A latch claw pulls a robot's lid shut by a roller. The roller hangs under the lid between two identical brackets, one on each side. Please design the bracket; 40 a year.

Datum: the roller's centre. The roller is a 13 mm ball bearing on an M6 bolt. With its sleeves it fills 9 mm between the brackets, and the claw swings through that gap, up to 17 above the axis. The lid's plastic pad faces down, 25 above the axis, with an M5 threaded insert 22 to each side. Shims of 0.5 mm go between pad and bracket to set the seals' squeeze, two as standard. Keep everything less than 15 below the axis.

Seals and a thief's pull together put 300 N on the roller, so 150 N on each bracket. The height must not creep when the bolt is tight. Damp air, some rain.

Creep decides the material: a bolt that clamps plastic slackens, and the lid's height drifts. With steel on both sides, the roller's bolt clamps only metal.

I cut a strip of 3 mm stainless 304, 20 wide, and fold it once to an angle with a 3 mm inside radius. The upright leg stands 4.5 mm from the roller's middle, which makes the 9 mm gap, and ends 9 below the axis. The flange's upper face is 24 above it, so two shims fill the last millimetre to the pad.

Both holes are round, 6.2 mm for the bolt and 5.5 for the screw. A slot would hold the height by friction alone; here the shims set it.

The screw sits 16 mm from the leg's middle. 150 N there gives 2.4 N m, and across the screw hole, the weakest section, about 110 MPa. The steel yields at about 200.

CAD program (CadQuery, mm):

```python
"""Striker angle. Two of them carry the roller, so that its bolt clamps nothing but steel. Drawn about the roller."""

import cadquery as cq

SHEET = 3
PIN_HOLE = 6.2
LATCH = (-322, 702)
CLAW_R = 34
STRIKER_GAP = 9
STRIKER_LOW = 9
STRIKER_W, STRIKER_REACH, STRIKER_SCREW_X, STRIKER_BEND_R = 20, 31, 22, 3  # its two steel angles
STRIKER_PAD_Z, SHIM, SHIMS = 761, (10, 5, 0.5), 2  # none to four shims between each angle and the pad set the squeeze of the lid's seals
CLEAR = {3: 3.4, 4: 4.5, 5: 5.5, 6: 6.6}
STRIKER = (LATCH[0], LATCH[1] + CLAW_R)
STRIKER_TOP = STRIKER_PAD_Z - SHIMS * SHIM[2]

leg, top = STRIKER_GAP / 2, STRIKER_TOP - STRIKER[1]  # the outer faces of the bent sheet
outer_r = STRIKER_BEND_R + SHEET

angle = (
    cq.Workplane("XZ")
    .moveTo(leg, -STRIKER_LOW)
    .lineTo(leg, top - outer_r)
    .tangentArcPoint((leg + outer_r, top), relative=False)
    .lineTo(STRIKER_REACH, top)
    .lineTo(STRIKER_REACH, top - SHEET)
    .lineTo(leg + outer_r, top - SHEET)
    .tangentArcPoint((leg + SHEET, top - outer_r), relative=False)
    .lineTo(leg + SHEET, -STRIKER_LOW)
    .close()
    .extrude(STRIKER_W / 2, both=True)
)
pin_hole = cq.Workplane("YZ").circle(PIN_HOLE / 2).extrude(STRIKER_REACH)
screw_hole = cq.Workplane("XY").center(STRIKER_SCREW_X, 0).circle(CLEAR[5] / 2).extrude(top + SHEET)

result = angle.cut(pin_hole).cut(screw_hole)
```
